This hub joins a mower's track sprocket to its gearbox shaft. Measure everything from the shaft's shoulder, outward.

The shaft is 25 mm in diameter and ends at 44 mm. It has a DIN 6885 key, 8 × 7 × 36 mm, lying from 4 to 40 mm. A 40 mm washer and an M10 screw in the shaft's end hold the hub on. The sprocket is a 12 mm plate of hardened wear steel whose mid-plane must lie at 38 mm; its solid centre is 68 mm across, and its bore will be cut to suit you.

Peak torque is 190 N m, in both directions, with mud and water about. The sprocket must never work loose on the hub. Quantity: 600 a year.

Wear plate is poor stuff to bore and broach, so the hub is a separate turned piece, and the sprocket is welded to it. That decides the material: S355 welds readily, where a higher-carbon shaft steel would harden beside the seam.

The body is 50 mm in diameter and steps down to a 42 mm spigot at 32 mm. The 12 mm plate sits against that step, which puts its middle at 38 mm. The hub is 46 mm long, 2 mm more than the shaft, so the washer clamps the hub and not the shaft's end.

At 190 N m the key presses with 190/0.0125 = 15.2 kN. It bears on about 3 mm of the hub's height over 28 mm of straight length: 181 MPa, just over half of the yield strength. The keyway is broached right through, and 4.7 mm of wall remains at its corners under the spigot.

The part in CadQuery (millimetres):

```python
"""Sprocket hub."""

import cadquery as cq

HUB_D = 50
HUB_SPIGOT = 42
HUB_LENGTH = 46
HUB_STEP = 32
SHAFT_D = 25
KEY_WIDTH = 8
KEYWAY_TOP = 15.8


def turned(profile):
    """Revolves a profile of (diameter, z) about Z."""
    return (
        cq.Workplane("XZ")
        .polyline([(d / 2, z) for d, z in profile])
        .close()
        .revolve(360, (0, 0), (0, 1))
    )


def keyway(z0, z1, width=KEY_WIDTH, top=KEYWAY_TOP):
    return (
        cq.Workplane("XY", origin=(0, 0, z0))
        .rect(top, width)
        .extrude(z1 - z0)
        .translate((top / 2, 0, 0))
    )


def sprocket_hub_profile():
    return [
        (SHAFT_D + 2, 0),
        (HUB_D - 2, 0),
        (HUB_D, 1),
        (HUB_D, HUB_STEP),
        (HUB_SPIGOT, HUB_STEP),
        (HUB_SPIGOT, HUB_LENGTH - 0.5),
        (HUB_SPIGOT - 1, HUB_LENGTH),
        (SHAFT_D + 1, HUB_LENGTH),
        (SHAFT_D, HUB_LENGTH - 0.5),
        (SHAFT_D, 1),
    ]


hub = turned(sprocket_hub_profile()).cut(keyway(0, HUB_LENGTH))

result = hub
```
